- Closes the upper end of an oil filter element and seals on a blind spigot of the housing's cover.
- Datum: the cover's underside; distances run downwards. The spigot is 80 mm in diameter and 20 mm long.
- Nothing may come closer to the cover than 2 mm.
- A steel tube, 112 mm outside and 107 mm inside, ends at 10 mm. Round it ends a pleated mesh pack, 113 to 150 mm diameter. Both must be held, and all pleat ends closed.
- Two folded carrying handles rest against the part's side at 77.5 mm radius, about 9 mm down.
- The cover is lowered by hand, so the spigot must find its way in.
- Gear oil, -20 to +90 °C. 1,500 a year, no money for dies.

Between the tube's end and the free space under the cover I have 8 mm. A 3 mm plate over the tube is enough, and a skirt of 155 mm diameter gives the handles their rest. The piece is turned from 6061-T6, as there is no money for dies.

From below, a channel 8 mm deep and 151 mm outside takes the epoxy that closes the pleat ends. The 105.5 mm hub inside it centres the tube with 0.75 mm a side.

A seal bore needs more length than the 11 mm skirt offers, so I raise a lip of 88 mm diameter by 5 mm round the opening. The bore becomes 16 mm long, while the rest stays thin. It measures 80.2 mm, with an 85.7 mm groove for a 3.53 mm O-ring squeezed 19%. The groove lies 12 mm below the cover, well within the spigot's length. A 2 mm lead-in at 20° faces upwards to catch the spigot.

The part in CadQuery (millimetres):

```python
"""Top cap. z = 0 is the skirt's lower edge, 18 mm below the cover's underside; z runs upwards."""

from math import radians, tan
import cadquery as cq

CAP_D = 155
TOP_H = 11
LIP_D, LIP_H = 88, 5
EDGE = 0.5
CHANNEL_H = 8
CHANNEL_D = 151
COVER_SPIGOT, SPIGOT_PLAY = 80, 0.2  # blind spigot of the housing's cover
GLAND, GROOVE_W, GROOVE_AT = 2.85, 4.8, 6  # static radial grooves, 19% squeeze
LEAD_H, LEAD_ANGLE = 2, 20
TUBE_D = 112
TUBE_WALL = 2.5
TUBE_PLAY = 1.5  # over the hubs, for ovality and the weld's root
HUB_D = TUBE_D - 2 * TUBE_WALL - TUBE_PLAY


def turned(outside, inside):
    """A turned body from its outer and inner contour, each as (diameter, z) from the bottom up."""
    points = [(d / 2, z) for d, z in outside + inside[::-1]]
    return cq.Workplane("XZ").polyline(points).close().revolve(360, (0, 0, 0), (0, 1, 0))


def band(d, z0, z1, edge=EDGE):
    """A diameter with both edges chamfered; a bore takes a negative edge."""
    return [(d - 2 * edge, z0), (d, z0 + abs(edge)), (d, z1 - abs(edge)), (d - 2 * edge, z1)]


def seal_bore(d, height):
    """A bore with a lead-in at z = 0."""
    return [(d + 2 * LEAD_H * tan(radians(LEAD_ANGLE)), 0), (d, LEAD_H), (d, height - EDGE), (d + 2 * EDGE, height)]


def upended(contour, height):
    return [(d, height - z) for d, z in reversed(contour)]


def ring(outer, inner, z, height):
    return cq.Workplane("XY", origin=(0, 0, z)).circle(outer / 2).circle(inner / 2).extrude(height)


def seal_groove(spigot):
    return ring(spigot + 2 * GLAND, spigot, GROOVE_AT - GROOVE_W / 2, GROOVE_W)


TOP_ALL = TOP_H + LIP_H
TOP_OUT = band(CAP_D, 0, TOP_H) + [(LIP_D, TOP_H)] + band(LIP_D, 0, TOP_ALL)[2:]
TOP_IN = upended(seal_bore(COVER_SPIGOT + SPIGOT_PLAY, TOP_ALL), TOP_ALL)

result = (
    turned(TOP_OUT, TOP_IN)
    .cut(seal_groove(COVER_SPIGOT))
    .cut(ring(CHANNEL_D, HUB_D, 0, CHANNEL_H))
)
```
